The rotor core of an eight-pole motor is a pack 70 mm long, made of 140 of these.
- Shaft: 16.02 mm across, with a flat 7.4 mm from the axis. The flat must lie under the middle of a pole.
- Magnets: eight arcs round the core, each spanning 34°, 2 mm thick, inner radius 14 mm. They are bonded on with 0.05 mm of adhesive, and the core has to space them evenly.
- Torque to the shaft: 3.8 N m at peak, over the pack.
- Speed: 3000 rpm, in a slotted stator that makes the flux ripple.
- The sheets must hold together as a pack before the shaft goes in.
- Stator bore: 33 mm.
- Volume: 2.8 million a year.

140 sheets in 70 mm makes each 0.5 mm thick. M400-50A keeps eddy losses from the slot ripple low, and a progressive die is the only sensible way to 2.8 million.

The outside is 27.9 mm, which leaves the adhesive its 0.05 mm under the magnets. Eight ribs, 2.4 mm wide and 0.7 mm high, stand in the 11° gaps with about 0.14 mm each side. They locate the magnets' lower edges and stop well short of their 2 mm height.

The 16 mm bore is 0.02 mm smaller than the shaft's seat, so the pack presses on. Its flat, 7.4 mm from the axis, takes the torque and puts a magnet's middle over the shaft's flat.

Four half-sheared pegs, 2 mm across at radius 11, lock the sheets together. Between them are four 2 mm holes that pilot the strip through the die.

CAD program (FreeCAD, mm):

```python
"""Rotor lamination. Eight ribs space the magnets, and the flat in the bore clocks them to the shaft."""

import FreeCAD as App
import Part
from FreeCAD import Vector
from math import cos, radians, sin, sqrt

SHEET = 0.5
INTERLOCK = (2, 0.25)  # half-sheared pegs that lock each sheet into the next: across, high
POLES = 8
ROTOR_CORE_D = 27.9
ROTOR_BORE_D = 16
ROTOR_FLAT = 7.4  # from the axis
ROTOR_RIB = (2.4, 0.7)  # wide, high
ROTOR_RIB_R = 0.3
ROTOR_HOLE_D = 2
ROTOR_HOLE_R = 11


def polar(r, angle):
    return r * cos(radians(angle)), r * sin(radians(angle))


QUARTERS = (0, 90, 180, 270)


def interlocked(sheet, places):
    """That sheet, with a peg on top and a pit underneath at each place."""
    d, high = INTERLOCK
    pegs = [Part.makeCylinder(d / 2, SHEET + high, Vector(x, y, 0)) for x, y in places]
    pits = [Part.makeCylinder(d / 2, high, Vector(x, y, 0)) for x, y in places]
    return sheet.fuse(pegs).removeSplitter().cut(pits)


def flatted(d, flat):
    """A circle with one flat, so far over its middle."""
    half = sqrt((d / 2) ** 2 - flat**2)
    left, right = Vector(-half, flat, 0), Vector(half, flat, 0)
    arc = Part.Arc(left, Vector(0, -d / 2, 0), right).toShape()
    line = Part.LineSegment(right, left).toShape()
    return Part.Face(Part.Wire([arc, line]))


ROTOR_HOLES = [polar(ROTOR_HOLE_R, a) for a in QUARTERS]
ROTOR_INTERLOCKS = [polar(ROTOR_HOLE_R, a + 360 / POLES) for a in QUARTERS]

wide, high = ROTOR_RIB
rib = Part.makeBox(2 * high, wide, SHEET, Vector(ROTOR_CORE_D / 2 - high, -wide / 2, 0))
rib = rib.makeFillet(ROTOR_RIB_R, [e for e in rib.Edges if e.BoundBox.ZLength > SHEET / 2])
ribs = [
    rib.rotated(Vector(0, 0, 0), Vector(0, 0, 1), (i + 0.5) * 360 / POLES)
    for i in range(POLES)
]

sheet = Part.makeCylinder(ROTOR_CORE_D / 2, SHEET).fuse(ribs).removeSplitter()
sheet = sheet.cut(flatted(ROTOR_BORE_D, ROTOR_FLAT).extrude(Vector(0, 0, SHEET)))
sheet = sheet.cut(
    [Part.makeCylinder(ROTOR_HOLE_D / 2, SHEET, Vector(x, y, 0)) for x, y in ROTOR_HOLES]
)

result = interlocked(sheet, ROTOR_INTERLOCKS)
Part.show(result)
```
